Design the upper cover of a window cleaning robot; 50,000 a year, used in sun and spray. Datum: fan axis, pane at z 0, y lengthwise. The base's rim at z 27 lies 0.4 mm inside 68.5 mm lobes about y ±74 and a waist 126.6 wide; a tongue 1.3 mm inside them rises 2 mm. Its six posts, at (±39.2, ±113.2) and (±50, 0), meet you at z 37 with 2.9 mm screws from below. Damp exhaust arrives in a chimney of 48.7 mm bore ending at z 83 and leaves through your top at z 88, where a knob takes four screws on radius 27.5. The fan motor, 35.8 mm across, stands up through the middle of this way out. The deck is at z 62. It holds an 18.4 mm button at y −70.3, whose board lies at z 51 with screws at x ±15, and an M8 jack at y −94.8. Lamps shine up at x −8, 0 and 8, y 92. A 0.5 mm panel, let into the deck, covers them and an infrared receiver at (17, 100); a buzzer sounds through the deck beside it. A battery about (43.3, −65.5), its top at z 47, must be kept down. Rubber grips lie 0.6 mm deep in both sides of the neck's foot. Cord sleeves with 5.8 mm bores end at z 35.9, at y ±135.

The cover has to meet the base, the exhaust and every control in one piece, so I mould it in ABS, mostly with 2 mm walls. The grade must be UV-stabilised, as plain ABS yellows and turns brittle in the sun. The side wall leans in by 6 mm between z 38 and 55.5, which frees the outside from the mould.

Six 6 mm bosses hang down to the posts at z 37. They are long, so a 1 mm rib ties each to the wall.

Under the top a ring of 24.15 mm outer radius enters the chimney by 3.4 mm and keeps the damp air from the electrics. Its 45.4 mm opening lets the air out through a 4.8 mm gap round the motor; the knob's four screw holes lie outside it.

At each end a notch 12.6 mm wide, open outwards, gives the cord room. A lip with a 6.2 mm hole lies over the sleeve's mouth.

Two short bosses carry the button's board at z 51. Tubes 7 mm long under the deck guide the three lamps' light separately.

Left open, the seven 1.5 mm sound holes near y 117 would let spray through 12 mm² of the deck to the electrics. A waterproof acoustic membrane, 20 mm by 10 mm and centred on y 116.6, therefore covers them all from below. It is expanded PTFE of an oil-repellent grade, as window cleaner can wet the plain one. An adhesive border 1.5 mm wide holds it to the deck, clear of the holes, so no ejector pin may mark the deck there.

The model, in CadQuery:

```python
"""Top shell."""

import math
import cadquery as cq

PAD_Y = 74
LOBE_R = 68.5
WAIST = 63.3  # half width
WAIST_R = (PAD_Y**2 + WAIST**2 - LOBE_R**2) / (2 * (LOBE_R - WAIST))
WALL = 2
DRAFT = 0.6  # on ribs and bosses
BASE_Z = 15  # underside of the base
FLOOR = BASE_Z + WALL
SEAM = 27
LEDGE = 37
DECK = 62
NECK_TOP = 88
TOP = 100
WALL_FOOT, WALL_HEAD, DECK_EDGE = (3, LEDGE + 1), (9, 55.5), (18, DECK)
SHELL_SIDE = [(0, SEAM), (0.3, LEDGE, 0.8), WALL_FOOT, (*WALL_HEAD, 1.5), (21.5, DECK + 2.5), (22, TOP)]
SHELL_ROOM = [(1.1, SEAM - 1), (1.2, SEAM + 2.2), (2.1, SEAM + 2.2), (2.3, LEDGE - 1.8), (4.5, LEDGE - 0.9), (10.7, 54.2, 1), (22.5, DECK + 0.8), (23, TOP)]
FOOT_R, FOOT_ROUND = 45.3, 22  # the neck's foot leaves the deck here
THROAT_R, THROAT_Z, THROAT_ROUND = 33.7, 67.4, 10
NECK_R = 33
NECK_OPENING, SPIGOT_Z = 45.4, 79.6  # the exhaust, and the spigot that takes it over from the fan mount
FILM = 0.5
PANEL_Y, PANEL_R = 72.5, 39.5
PANEL_BITE_Y, PANEL_BITE_R = -5.3, 56.5
SOUND_D, SOUND_STEP = 1.5, 5.5  # holes on two arcs about the panel's centre, degrees apart
SOUND_ROWS = [(46.2, 4), (42.2, 3)]
GRIP_LENGTH, GRIP_TAPER = 56.6, 6
GRIP_INNER_R = 36.5
GRIP_SUNK = 0.6
EYE_Y, EYE_D = 135, 5.8
NOTCH_W, NOTCH_Z = 12.6, LEDGE - 0.2
BUTTON_Y, BUTTON_D = -70.3, 18.4
JACK_Y = -94.8
LAMPS = [(x, 92) for x in (-8, 0, 8)]
RECEIVER_AT, RECEIVER_WINDOW = (17, 100), 11
KNOB_SCREW_R, KNOB_SCREWS = 27.5, 4
PILOT = 2.3
CLEAR = 3.3
BOSS = 6
SMALL_PILOT = 1.75
SMALL_BOSS = 4.6
CASE_SCREW_R, CASE_SCREW_X = 55.5, 50  # about the pad axes, and at the waist
CASE_JOINT = 37  # shell bosses stand on the base's posts here
SLEEVE_D = 9.4
SLEEVE_TOP = NOTCH_Z - 0.9
MOUNT_THROAT_R = 24
BUTTON_BOARD_TOP = 51
BUTTON_SCREW_X = 15
JACK_THREAD = 8
BATTERY_AT, BATTERY_SIZE, BATTERY_PAD = (43.3, -65.5), (29, 54, 29), (14, 44, 1)


def polar(r, angle, y=0):
    return r * math.cos(math.radians(angle)), y + r * math.sin(math.radians(angle))


def both_ends(points):
    return [*points, *[(-x, -y) for x, y in points]]


CASE_SCREWS = both_ends([polar(CASE_SCREW_R, 45, PAD_Y), polar(CASE_SCREW_R, 135, PAD_Y), (CASE_SCREW_X, 0)])
CASE_RIB_ANGLES = (45, 135, 0, 225, 315, 180)
KNOB_SCREW_ANGLES = [45 + k * 360 / KNOB_SCREWS for k in range(KNOB_SCREWS)]
BUTTON_SCREWS = [(x, BUTTON_Y) for x in (-BUTTON_SCREW_X, BUTTON_SCREW_X)]
SOUND_HOLES = [polar(r, 90 + SOUND_STEP * (k - (count - 1) / 2), PANEL_Y) for r, count in SOUND_ROWS for k in range(count)]


def spin(part, angle=180):
    """Notches and grips repeat half a turn apart."""
    return part.rotate((0, 0, 0), (0, 0, 1), angle)


def spread(part, points):
    """Copies of a part, one at each point."""
    return cq.Workplane().pushPoints(points).eachpoint(lambda loc: part.val().moved(loc))


def outline(corners):
    """A closed outline; a corner's third number rounds it."""
    points = [corner[:2] for corner in corners]
    sketch = cq.Sketch().polygon([*points, points[0]])
    for x, y, *rounding in corners:
        if rounding:
            sketch = sketch.reset().vertices(cq.NearestToPointSelector((x, y, 0))).fillet(rounding[0])
    return sketch.reset()


def turned(corners):
    return cq.Workplane("XZ").placeSketch(outline(corners)).revolve(360, (0, 0, 0), (0, 1, 0))


def lean(height, angle=DRAFT):
    return abs(height) * math.tan(math.radians(angle))


def post(d, root, tip, draft=DRAFT):
    """A drafted pin, d across at its tip. Cut away, it is a drafted pocket."""
    return turned([(0, root), (d / 2 + lean(tip - root, draft), root), (d / 2, tip), (0, tip)])


def pin(d, mouth, end, lead_in=0.0):
    """A plain hole, with a lead-in at its mouth."""
    way = math.copysign(lead_in, end - mouth)
    rim = [(d / 2 + lead_in, mouth), (d / 2, mouth + way)] if lead_in else [(d / 2, mouth)]
    return turned([(0, mouth), *rim, (d / 2, end), (0, end)])


def pilot(d, mouth, end):
    """The cored hole of a thread-forming screw: a lead-in, then draft."""
    way, r = math.copysign(0.35, end - mouth), d / 2 + 0.03
    return turned([(0, mouth), (r + 0.35, mouth), (r, mouth + way), (r - lean(end - mouth), end), (0, end)])


def block(x, y, root, tip, draft=DRAFT):
    """A drafted rib or pad that spans x and y at its tip."""
    grow = 2 * lean(tip - root, draft)
    plane = cq.Plane(origin=(sum(x) / 2, sum(y) / 2, root), xDir=(1, 0, 0), normal=(0, 0, tip - root))
    return cq.Workplane(plane).rect(abs(x[1] - x[0]) + grow, abs(y[1] - y[0]) + grow).extrude(abs(tip - root), taper=draft)


def across(width, centre=0):
    return centre - width / 2, centre + width / 2


def waisted(side):
    """The body's plan, with the given side all round."""
    low, high, far = side[0][1], side[-1][1], WAIST + WAIST_R
    lobe = turned([(0, low), *[(LOBE_R - inset, *rest) for inset, *rest in side], (0, high)])
    hollow = turned([(0, low - 1), (WAIST_R + 30, low - 1), (WAIST_R + 30, low), *[(WAIST_R + inset, *rest) for inset, *rest in side], (0, high)])
    hollow = hollow.translate((far, 0, 0))
    kite = (
        cq.Workplane("XY", origin=(0, 0, low))
        .polyline([(far, 0), (0, PAD_Y), (-far, 0), (0, -PAD_Y)])
        .close()
        .extrude(high - low)
    )
    end = spin(lobe, -90).translate((0, PAD_Y, 0)).cut(kite)
    return kite.cut(hollow).cut(spin(hollow)).union(end).union(spin(end))


def foot(depth):
    """Deck, foot and neck as corners from the outside in, so far under the surface."""
    slope = math.atan2(THROAT_Z - DECK, FOOT_R - THROAT_R)
    return [
        (FOOT_R - depth * math.tan(slope / 2), DECK - depth, FOOT_ROUND + depth),
        (THROAT_R - depth, THROAT_Z - depth * math.tan(math.pi / 4 - slope / 2), THROAT_ROUND + depth),
        (NECK_R - depth, NECK_TOP - depth),
    ]


def under_deck(depth):
    reach = PAD_Y + LOBE_R + 5
    return turned([(0, BASE_Z), (reach, BASE_Z), (reach, DECK - depth), *foot(depth), (0, NECK_TOP - depth)])


def notch(width, floor, mouth):
    """The U-shaped cut at a rope eye, open toward the end of the body."""
    plane = cq.Plane(origin=(0, EYE_Y + 8, mouth), xDir=(1, 0, 0), normal=(0, 0, floor - mouth))
    wide = width + 2 * lean(floor - mouth, 1.5)
    return cq.Workplane(plane).slot2D(16 + wide, wide, 90).extrude(abs(floor - mouth), taper=1.5)


def panel_plan(grow=0.0):
    return (
        cq.Sketch()
        .push([(0, PANEL_Y)])
        .circle(PANEL_R + grow)
        .reset()
        .push([(0, PANEL_BITE_Y)])
        .circle(PANEL_BITE_R - grow, mode="s")
        .reset()
        .vertices("<Y")
        .fillet(0.6 + grow)
        .reset()
    )


def grip_patch(proud, edge, grow=0.0):
    """The skin of the neck's foot on the +x side, out to edge."""
    inner, outer = (GRIP_LENGTH / 2 + grow + way * lean(run, GRIP_TAPER) for way, run in ((-1, WAIST - DECK_EDGE[0]), (1, DECK_EDGE[0])))
    plan = cq.Workplane("XY").polyline([(0, -inner), (WAIST, -outer), (WAIST, outer), (0, inner)]).close().extrude(TOP)
    return (
        under_deck(-proud)
        .cut(under_deck(GRIP_SUNK))
        .intersect(plan)
        .cut(pin(2 * (GRIP_INNER_R - grow), DECK - 3, TOP))
        .cut(pin(2 * (WAIST_R + WAIST - edge), DECK - 3, TOP).translate((WAIST + WAIST_R, 0, 0)))
    )


inside = DECK - WALL
room = waisted(SHELL_ROOM).intersect(under_deck(WALL))
# Screw bosses, each tied to the wall
room = room.cut(spread(post(BOSS, DECK, CASE_JOINT), CASE_SCREWS))
for (x, y), angle in zip(CASE_SCREWS, CASE_RIB_ANGLES):
    room = room.cut(spin(block((1, 14), across(1), DECK, CASE_JOINT + 2), angle).translate((x, y, 0)))
# Walls behind the notches
notch_wall = notch(NOTCH_W + 2 * WALL, NOTCH_Z - 1.9, DECK)
room = room.cut(notch_wall).cut(spin(notch_wall))
# The spigot that enters the fan mount's chimney
spigot = MOUNT_THROAT_R + 0.15
room = room.cut(turned([(0, SPIGOT_Z), (spigot - 0.5, SPIGOT_Z), (spigot, SPIGOT_Z + 0.8), (spigot + lean(NECK_TOP - SPIGOT_Z), NECK_TOP), (0, NECK_TOP)]))
# Ribs that keep the battery down
battery_rib = block((BATTERY_AT[0] - 6, LOBE_R), across(1), DECK, FLOOR + BATTERY_PAD[2] + BATTERY_SIZE[2] + 0.8)
room = room.cut(spread(battery_rib, [(0, BATTERY_AT[1] + y) for y in (-14, 0, 14)]))
# Light tubes, and the bosses of the button's board
room = room.cut(spread(post(5.6, DECK, inside - 7), LAMPS))
room = room.cut(spread(post(SMALL_BOSS, DECK, BUTTON_BOARD_TOP), BUTTON_SCREWS))

shell = waisted(SHELL_SIDE).intersect(under_deck(0)).cut(room)
eye_notch = notch(NOTCH_W, NOTCH_Z, DECK + 1)
grip = grip_patch(1.5, WAIST - DECK_EDGE[0] + 1, 0.1) if False else grip_patch(1.5, WAIST - DECK_EDGE[0] + 1, 0.1)
shell = shell.cut(eye_notch).cut(grip).cut(spin(eye_notch)).cut(spin(grip))
eyes = [(0, EYE_Y), (0, -EYE_Y)]
shell = shell.cut(spread(pin(EYE_D + 0.4, NOTCH_Z, SEAM, 0.3), eyes))  # this lip lies on the sleeve's mouth
shell = shell.cut(spread(pin(SLEEVE_D + 0.2, NOTCH_Z - 1.9, SLEEVE_TOP, 0.3), eyes))
shell = shell.cut(spread(pilot(PILOT, CASE_JOINT, CASE_JOINT + 18), CASE_SCREWS))
# Panel end
shell = shell.cut(cq.Workplane("XY", origin=(0, 0, DECK)).placeSketch(panel_plan(0.15)).extrude(-FILM))
shell = shell.cut(spread(pin(SOUND_D, DECK + 1, inside - 1), SOUND_HOLES))  # an acoustic membrane, stuck under the deck, keeps spray out
shell = shell.cut(spread(post(3, inside - 7, DECK), LAMPS))
shell = shell.cut(spread(pin(RECEIVER_WINDOW, DECK, inside - 1), [RECEIVER_AT]))
# Jack end
shell = shell.cut(spread(pin(BUTTON_D + 0.5, inside, DECK + 1, 0.3), [(0, BUTTON_Y)]))
shell = shell.cut(spread(pin(JACK_THREAD + 0.2, inside, DECK + 1, 0.3), [(0, JACK_Y)]))
shell = shell.cut(spread(pilot(SMALL_PILOT, BUTTON_BOARD_TOP, inside), BUTTON_SCREWS))
# Top of the neck: the way out for the air, and holes for the knob's screws
shell = shell.cut(post(NECK_OPENING, NECK_TOP + 1, SPIGOT_Z - 1))
shell = shell.cut(spread(pin(CLEAR, NECK_TOP, NECK_TOP - 3), [polar(KNOB_SCREW_R, angle) for angle in KNOB_SCREW_ANGLES]))

result = shell
```
